- Last wheel of a right-angle gearhead: turns the output shaft at 45 rpm, a third of the pinion's speed, both ways, in grease.
- Datum: the point where the two axes cross at 90°.
- Pinion: 10 teeth, module 3.25 at the heel, 20° pressure angle, 30° left-hand spiral, 14 mm face. Profile shift +0.3, addendum 0.8 module plus shift, teeth 0.3 module thicker than that shift alone gives. Each gear's tooth spaces are 0.12 mm wider for backlash. Its nose ends 34.6 mm from the output axis.
- Output shaft: Ø46 seat between a Ø53 shoulder 32 mm from the datum and a circlip at 6 mm, with a 14 × 9 × 22 key.
- Torque 57 N·m, 103 at peak.
- Runs as a set with the pinion; 600 a year.

Three to one against ten teeth gives 30, with a right-hand spiral. The wheel takes the opposite shift, −0.3, and its teeth are 0.3 module thinner to make room for the pinion's thick ones. At the mean radius of 42 mm the peak tooth force is 103 / 0.042 = 2.45 kN.

Hardening by quenching would distort finished spiral flanks and call for grinding them. I mill the teeth in quenched and tempered 31CrMoV9 and nitride them, which needs no quench. Polishing then removes the cutter's cusps and the white layer. A recess at the inner ends of the teeth lets the cutter run out clear of the nose.

The nose is Ø60, which stays 4.6 mm from the pinion and leaves 3.2 mm over the middle of the keyway and 2.4 mm at its corners. The key's 8 mm of straight flank sees about 160 MPa at peak, without counting the 0.02 mm press fit. Bore and back are ground.

CAD program (FreeCAD, mm):

```python
"""Ring gear."""

import math
import FreeCAD as App
import Part
from FreeCAD import Vector

KEYWAY_R = 0.5
RING_KEY = (14, 9, 22, 5.5, 3.8)
MOTOR_X = 79
RING_BORE = 46
RING_NOSE_D = 60
RING_HUB_D = 64
RING_HUB = (32, 58)
HELICAL_CENTRES = 27
SPUR_MODULE = 1.5
LAY_TEETH = 14
SPUR_TEETH = 42
BEVEL_MODULE, BEVEL_TEETH, RING_TEETH, BEVEL_SHIFT = 3.25, 10, 30, 0.3
BEVEL_ADDENDUM, BEVEL_DEDENDUM, BEVEL_THICKER = 0.8, 1, 0.3  # in modules; the pinion's teeth are thicker by what the ring gear's spaces are wider
PRESSURE_ANGLE = 20
SPIRAL_ANGLE = 30
BEVEL_FACE = 14
BEVEL_BACKLASH = 0.12
RING_ROOT_R = 1.6
UNDER_ROOT, RUN_OUT_R = 0.03, 0.8  # radians of rim below the ring gear's root cone; corners of the recess at its toe
CONE_DISTANCE = BEVEL_MODULE * math.hypot(BEVEL_TEETH, RING_TEETH) / 2
LAY_X = MOTOR_X + HELICAL_CENTRES
BEVEL_X = LAY_X - SPUR_MODULE * (LAY_TEETH + SPUR_TEETH) / 2
RING_GEAR = (RING_TEETH, BEVEL_TEETH, -BEVEL_SHIFT, -BEVEL_THICKER, 1)
AXIS = Vector(0, 0, 1)


def half_section(*corners):
    """Outline of a turned piece: (diameter, station), with a third size for a chamfer or, if negative, a radius."""
    points = [Vector(c[0] / 2, 0, c[1]) for c in corners]
    turns = []
    for k, (c, corner) in enumerate(zip(corners, points)):
        if len(c) == 2:
            turns.append((corner,))
            continue
        size = c[2]
        before = (points[k - 1] - corner).normalize()
        after = (points[(k + 1) % len(points)] - corner).normalize()
        if size > 0:
            turns.append((corner + before * size, corner + after * size))
        else:
            half = before.getAngle(after) / 2
            reach = -size / math.tan(half)
            middle = (before + after).normalize() * (-size / math.sin(half) + size)
            turns.append((corner + before * reach, corner + middle, corner + after * reach))
    edges = []
    for k, turn in enumerate(turns):
        edges.append(Part.LineSegment(turns[k - 1][-1], turn[0]).toShape())
        if len(turn) == 2:
            edges.append(Part.LineSegment(*turn).toShape())
        elif len(turn) == 3:
            edges.append(Part.Arc(*turn).toShape())
    return Part.Face(Part.Wire(edges))


def hub_keyway(key, bore, angle=0):
    slot = Part.makeBox(bore / 2 + key[4], key[0], 500, Vector(0, -key[0] / 2, -250))
    corners = [e for e in slot.Edges if abs(e.CenterOfMass.z) < 1 and e.CenterOfMass.x > bore / 2]
    return slot.makeFillet(KEYWAY_R, corners).rotated(Vector(), AXIS, angle)


def polar(r, angle):
    return r * math.cos(angle), r * math.sin(angle)


def bevel_cones(teeth, mate, shift):
    """Pitch, tip and root cone angles of a bevel gear."""
    pitch = math.atan2(teeth, mate)
    return pitch, pitch + (BEVEL_ADDENDUM + shift) * BEVEL_MODULE / CONE_DISTANCE, pitch - (BEVEL_DEDENDUM - shift) * BEVEL_MODULE / CONE_DISTANCE


def on_cone(distance, pitch, angle):
    """(diameter, station) where the cone of this angle meets the heel or toe face at that cone distance."""
    ray = distance / math.cos(angle - pitch)
    return 2 * ray * math.sin(angle), ray * math.cos(angle)


def bevel_flank(gear, side, distance, cone):
    """A point on one side of a spiral bevel gear's tooth space, apex at the origin: a spherical involute along a logarithmic spiral."""
    teeth, mate, shift, thicker, hand = gear
    pitch, spiral = math.atan2(teeth, mate), math.radians(SPIRAL_ANGLE)
    alpha = math.atan(math.tan(math.radians(PRESSURE_ANGLE)) / math.cos(spiral))
    base = math.asin(math.sin(pitch) * math.cos(alpha))

    def involute(angle):
        angle = max(angle, base)
        return math.acos(math.cos(angle) / math.cos(base)) / math.sin(base) - math.acos(math.tan(base) / math.tan(angle))

    def ray(reach, angle, side):
        half = (math.pi / 2 - 2 * shift * math.tan(alpha) - thicker + BEVEL_BACKLASH / BEVEL_MODULE) / teeth + involute(angle) - involute(pitch)
        wound = hand * math.tan(spiral) * math.log(reach / (CONE_DISTANCE - BEVEL_FACE / 2)) / math.sin(pitch)
        return Vector(*polar(math.sin(angle), wound + side * half), math.cos(angle))

    reach = distance
    for _ in range(3):
        way = ray(reach, cone, side)
        reach = distance / way.dot(ray(distance, pitch, 0))
    return way * reach


def spline(points):
    curve = Part.BSplineCurve()
    curve.interpolate(Points=points, Parameters=[float(k) for k in range(len(points))])
    return curve.toShape()


def bezier(*poles):
    curve = Part.BezierCurve()
    curve.setPoles(list(poles))
    return curve.toShape()


def bevel_gap(gear, root_radius):
    """One tooth space, with its root fillets."""
    _, tip, root = bevel_cones(*gear[:3])
    leg, sections = 0.75 * root_radius, []
    for distance in [CONE_DISTANCE + 1 - (BEVEL_FACE + 3) * k / 5 for k in range(6)]:
        foot = root + leg / distance
        cones = [foot + (tip - foot) * k / 5.3 for k in range(7)]
        left, right = ([bevel_flank(gear, side, distance, cone) for cone in cones[::side]] for side in (-1, 1))
        corners = [bevel_flank(gear, side, distance, root) for side in (-1, 1)]
        across = corners[1] - corners[0]
        inward = across * min(leg / math.cos(math.radians(SPIRAL_ANGLE)) / across.Length, 0.49)
        floor = corners[0] + inward, corners[1] - inward
        sections.append(Part.Wire([
            spline(left),
            bezier(left[-1], corners[0], floor[0]),
            Part.LineSegment(*floor).toShape(),
            bezier(floor[1], corners[1], right[0]),
            spline(right),
            Part.LineSegment(right[-1], left[0]).toShape()]))
    return Part.makeLoft(sections, True, False, False, 8)


def make_ring_gear_blank():
    pitch, tip, root = bevel_cones(RING_TEETH, BEVEL_TEETH, -BEVEL_SHIFT)
    toe, front, back = CONE_DISTANCE - BEVEL_FACE, BEVEL_X - RING_HUB[1], BEVEL_X - RING_HUB[0]
    face, dish = (on_cone(toe, pitch, cone) for cone in (tip, root - UNDER_ROOT))
    rim = on_cone(CONE_DISTANCE, pitch, root - UNDER_ROOT)
    section = half_section(
        (RING_BORE, front, 0.5), (RING_NOSE_D, front, 0.5), (RING_NOSE_D, dish[1], -RUN_OUT_R), (*dish, -RUN_OUT_R), face,
        on_cone(CONE_DISTANCE, pitch, tip), rim, (rim[0], back - 5, 1), (RING_HUB_D, back - 5, -2), (RING_HUB_D, back, 0.5), (RING_BORE, back, 1))
    return section.revolve(Vector(), AXIS, 360)


gap = bevel_gap(RING_GEAR, RING_ROOT_R)
gaps = [gap.rotated(Vector(), AXIS, (180 + 360 * k) / RING_TEETH) for k in range(RING_TEETH)]
gear = make_ring_gear_blank().cut(gaps).cut(hub_keyway(RING_KEY, RING_BORE, 180))

# one tooth's tip is left in two pieces by the seam of the blank's cone
unify = Part.ShapeUpgrade.UnifySameDomain(gear)
unify.build()

result = unify.shape()
Part.show(result)
```
